The plastic fuel tank of a diesel mower stands in a tray and must be held down from above. The same part supports the engine's air intake tube.

Datum: the axis of the single M8 clamp bolt, at the top of its seat; x forward, y towards the machine's middle.

- Seat: a steel flange 40 mm wide, flat from x = −20 to 17, level with the tank's top.
- Tank: the flat of its top starts at x = −59 and spans y = −47 to 47. Full, it weighs 17 kg; shocks throw it upwards at 2 g. Its centre is at x = −227. A steel band 60 mm high fits closely round its lower part at front and rear and limits its tilt.
- Intake tube: steel, 45 mm in diameter, lying fore and aft at y = 61. Its straight part runs rearwards from x = −80. Its height can follow this part. With its precleaner it weighs 1.4 kg.
- The tank must come out after undoing the one bolt.
- Diesel splashes, vibration. Make 1,000 a year.

Seat and tank top are level, so a flat plate can bridge them: S355, 5 mm thick, laser cut, with one 9 mm hole.

From the seat it runs back to a cross finger that ends at x = −80. The finger covers 21 mm of the tank's flat, from y = −45 to 20, and so presses on the flat and not on the rounded edge. The tank pushes up with 330 N. Its centre is far behind the finger, so its rear lifts first and it bears on the plate's rear edge, which crosses the flat between 80 and 120 mm behind the bolt. At 120 mm that's 40 N m on the 31 × 5 mm of steel beside the bolt's hole, or about 310 MPa. S235 yields at 235 MPa and would bend, so the clamp is of S355, which yields at 355 MPa and takes the push at 5 mm thick.

A branch leads sideways to a pad under the intake tube. It touches the tube's straight part from x = −125 to −80, long enough for a weld on each side. Tube and clamp then lift off together with the one bolt.

The model, in FreeCAD:

```python
"""Tank clamp."""

import FreeCAD as App
import Part
from FreeCAD import Vector

outline = [(16, -20), (16, 20), (-55, 20), (-75, 82), (-125, 82), (-125, 50), (-80, 20), (-80, -45), (-45, -45), (-30, -20)]

points = [Vector(x, y, 0) for x, y in outline]
profile = Part.Face(Part.makePolygon(points + points[:1]))
plate = profile.extrude(Vector(0, 0, 5))  # S355: S235 would bend beside the hole

upright = [e for e in plate.Edges if e.BoundBox.ZLength > 1]
plate = plate.makeFillet(6, upright)

hole = Part.makeCylinder(9 / 2, 7, Vector(0, 0, -1))
result = plate.cut(hole)
Part.show(result)
```
